Two plates, one above the other and 30 mm apart, are the plus and minus rails of a 67 V drone, carrying 500 A in loaded hover and 1100 A for seconds; 200 plates a year. From the centre, sockets are soldered between them at the edges x ±75 mm, y ±16 and ±47 for eight outgoing leads, and at y ±60, x ±12 for four incoming ones, each socket 18 mm wide and reaching 22 mm inward; three fused taps, 14 mm wide and 12 mm deep, are soldered in at the edges at (±33, 60) and (33, −60). The lower plate rests on insulating posts at (44, ±42) and (−32, ±42), with M4 screws of 7.6 mm head driven from above after soldering, and a 10 mm metal frame post rises through the centre of both.

Copper sheet is the obvious rail: it solders to the sockets and loses little power. The plate is 150 × 120 mm, so its edges lie right at the sockets' faces, and 2 mm thick.

A window of 64 × 56 mm passes the frame post with wide clearance and saves weight where little current flows. The tightest way from an incoming socket to its outgoing ones is the neck at a 9 mm hole: 13.5 mm outside it and 11.5 mm between it and the window's rounded corner, or 50 mm². A quarter of 500 A gives 2.5 A/mm² there, and a quarter of 1100 A gives 5.5 for seconds.

One shape serves as both plates. It has four 4.5 mm holes for the posts' screws, and four of 9 mm at the same places turned by 180°. The upper plate is fitted turned round, so its large holes lie over the lower plate's screws and let heads and key through.

It is laser-cut, tinned, and coated with epoxy powder except under the solder tabs, since a dropped tool across bare rails would short the packs.

The part in build123d (millimetres):

```python
"""Bus plate."""

from build123d import *

CLEAR = {3: 3.4, 4: 4.5, 5: 5.5, 6: 6.6}  # clearance holes
BUS_SIZE = (150, 120)
BUS_T = 2
BUS_WINDOW = (64, 56)
BUS_POSTS = [(x, y) for x in (44, -32) for y in (42, -42)]
BUS_ACCESS_D = 9

with BuildPart() as bus:
    with BuildSketch():
        RectangleRounded(*BUS_SIZE, 3)
        RectangleRounded(*BUS_WINDOW, 10, mode=Mode.SUBTRACT)
        with Locations(*BUS_POSTS):
            Circle(CLEAR[4] / 2, mode=Mode.SUBTRACT)
        with Locations(*[(-x, -y) for x, y in BUS_POSTS]):  # the upper plate is turned round, and lets the screws through here
            Circle(BUS_ACCESS_D / 2, mode=Mode.SUBTRACT)
    extrude(amount=BUS_T)

result = bus.part
```
